The stop button on a robot's rear panel would be hidden by the clear guard over that panel. This part lifts it to where a flat palm can hit it.

Heights are in mm above the panel:
- Panel: 4 mm aluminium, with two 4.5 mm holes 66 mm apart, reached from below, and a 30 mm cable hole midway between them.
- Guard: top surface at 66, with an opening that leaves at least 42 mm around the button's axis.
- The whole 40 mm button head must stand above the guard.
- Button: 22 mm neck, clamped by a nut from below. Its contacts reach 47 mm under its seat and fit within a 43 mm circle. Its head rises 39 mm above the seat.
- Blows: 200 N down, 100 N sideways at the top of the head.
- The background of a stop button must be yellow.
- 100 a year, without a mould.

The seat goes 2 mm above the guard, at 68 mm, so nothing shields the button from a palm. Below it the contacts need a 43 mm circle and 47 mm of depth. A tube with a 50 mm bore, 64 mm deep, holds them and leaves 21 mm above the panel for the cable's bend.

The tube is 56 mm outside, so its wall is 3 mm. The top is 4 mm thick with a 22.3 mm hole, and its outer edge is rounded to 3 mm for the hand.

A sideways blow of 100 N acts 107 mm above the panel. Tipping over the tube's edge, 28 mm from the axis, it pulls the screws with 10,700/28 = 380 N, or 190 N each. Two lugs, 12 mm high, have 3.3 mm pilot holes, so tapping screws from below get a long grip and no nuts are needed.

It is printed from nylon powder in PA12 and coloured yellow. The deep bore and the lugs come out in one piece without tooling.

The part in FreeCAD (millimetres):

```python
"""Pedestal. Stands through the guard's hand hole, and carries the stop button where a flat palm strikes it."""

import FreeCAD as App
import Part
from FreeCAD import Vector

SIDES = (1, -1)  # toward +x and -x
PILOT = 3.3
COVER_TOP = 382
GUARD_TOP = 448
STOP_HOLE = 22.3
PEDESTAL_D, PEDESTAL_BORE, PEDESTAL_H, PEDESTAL_PITCH, PEDESTAL_LUG = 56, 50, GUARD_TOP + 2 - COVER_TOP, 66, 12  # lifts the stop button clear of the guard
PLATE = 4

PEDESTAL_SCREWS = [(s * PEDESTAL_PITCH / 2, 0) for s in SIDES]

pedestal = Part.makeCylinder(PEDESTAL_D / 2, PEDESTAL_H)
top_edges = [e for e in pedestal.Edges if e.CenterOfMass.z > PEDESTAL_H - 0.01]
pedestal = pedestal.makeFillet(3, top_edges)

x, r = PEDESTAL_PITCH / 2, PEDESTAL_LUG / 2
slot = Part.Wire([
    Part.LineSegment(Vector(-x, -r, 0), Vector(x, -r, 0)).toShape(),
    Part.Arc(Vector(x, -r, 0), Vector(x + r, 0, 0), Vector(x, r, 0)).toShape(),
    Part.LineSegment(Vector(x, r, 0), Vector(-x, r, 0)).toShape(),
    Part.Arc(Vector(-x, r, 0), Vector(-x - r, 0, 0), Vector(-x, -r, 0)).toShape(),
])
lugs = Part.Face(slot).extrude(Vector(0, 0, PEDESTAL_LUG))
for px, py in PEDESTAL_SCREWS:
    lugs = lugs.cut(Part.makeCylinder(PILOT / 2, PEDESTAL_LUG + 2, Vector(px, py, -1)))

pedestal = pedestal.fuse(lugs).removeSplitter()
pedestal = pedestal.cut(Part.makeCylinder(PEDESTAL_BORE / 2, PEDESTAL_H - PLATE))
pedestal = pedestal.cut(Part.makeCylinder(STOP_HOLE / 2, PEDESTAL_H + 2, Vector(0, 0, -1)))

result = pedestal.removeSplitter()
Part.show(result)
```
